Screws are blown through a soft polyurethane hose on to a steel inlet tube, which moves up and down with each cycle. The hose must not creep off, and it has to come off by hand tool when it wears.

- The hose is 10 mm outside and 6.5 inside; pushed over the 8 mm tube it swells to 11.
- Near its end the tube has a groove 7.5 mm in diameter and 8 mm long.
- If the tube blocks, air at 0.5 MPa pushes the hose off with about 25 N.
- On one side, a machine edge stands 8.7 mm from the tube's axis. The other sides are open.
- The hose must not be cut.
- Two per machine, 300 a year, indoors.

A wire clip would press on a narrow line and cut a soft hose. I use a solid ring as long as the groove, 8 mm, so it presses the hose into the groove over nearly its full length: 7 mm, between the lead-ins of the bore.

The hose's wall keeps its volume, so over the 7.5 mm groove it wants to be about 10.7 mm outside. The bore is 10.6. A 1 mm slit lets the screw close it by up to 1 / π = 0.3 mm more, enough to grip without crushing. Both ends of the bore have a 0.5 mm lead-in, so no sharp edge meets the hose there. A plain slit would leave two square corners along the bore, which press on the hose and can cut it. So both are rounded to 0.3 mm, and the drawing must call for them to be deburred after the slit is cut. The hold against 25 N is still to be tested.

The ring is 14 mm outside, which clears the machine edge by 1.7 mm. The ear for the M3 cross screw reaches 12.5 mm and is turned to an open side. One half of it has clearance, the other the thread.

It is milled from 303 stainless, which stays clean and holds a small thread well.

The part in CadQuery (millimetres):

```python
"""Hose collar. A ring with a slit ear, which one screw draws shut."""

import cadquery as cq

CLEARANCE = {3: 3.4, 4: 4.5, 5: 5.5, 6: 6.6}
lead_in = 0.5
collar_d, collar_bore, collar_l, collar_ear, collar_ear_r, collar_slit, collar_slit_r, collar_screw_y = 14, 10.6, 8, 12.5, 3, 1, 0.3, -8.5

half, screw = collar_d / 2, (collar_screw_y, collar_l / 2)

part = (
    cq.Workplane("XY")
    .moveTo(-half, 0)
    .threePointArc((0, half), (half, 0))
    .lineTo(half, -collar_ear)
    .lineTo(-half, -collar_ear)
    .close()
    .extrude(collar_l)
    .edges("|X and <Y")
    .fillet(collar_ear_r)
)

# Bore with a lead-in at both ends
part = part.cut(cq.Workplane("XY").circle(collar_bore / 2).extrude(collar_l))
part = part.faces("|Z").edges(cq.selectors.RadiusNthSelector(0)).chamfer(lead_in)

screw_plane = cq.Workplane("YZ").pushPoints([screw])
part = part.cut(screw_plane.circle(3 / 2).extrude(half, both=True))
part = part.cut(screw_plane.circle(CLEARANCE[3] / 2).extrude(half))

slit = (
    cq.Workplane("XY")
    .box(collar_slit, collar_ear, collar_l, centered=(True, False, False))
    .translate((0, -collar_ear, 0))
)
part = part.cut(slit)

# Where the slit meets the bore, square corners could cut the hose
slit_mouth = cq.selectors.BoxSelector(
    (-collar_slit, -collar_bore / 2 - 0.1, 0),
    (collar_slit, -collar_bore / 2 + 0.5, collar_l),
)
result = part.edges("|Z").edges(slit_mouth).fillet(collar_slit_r)
```
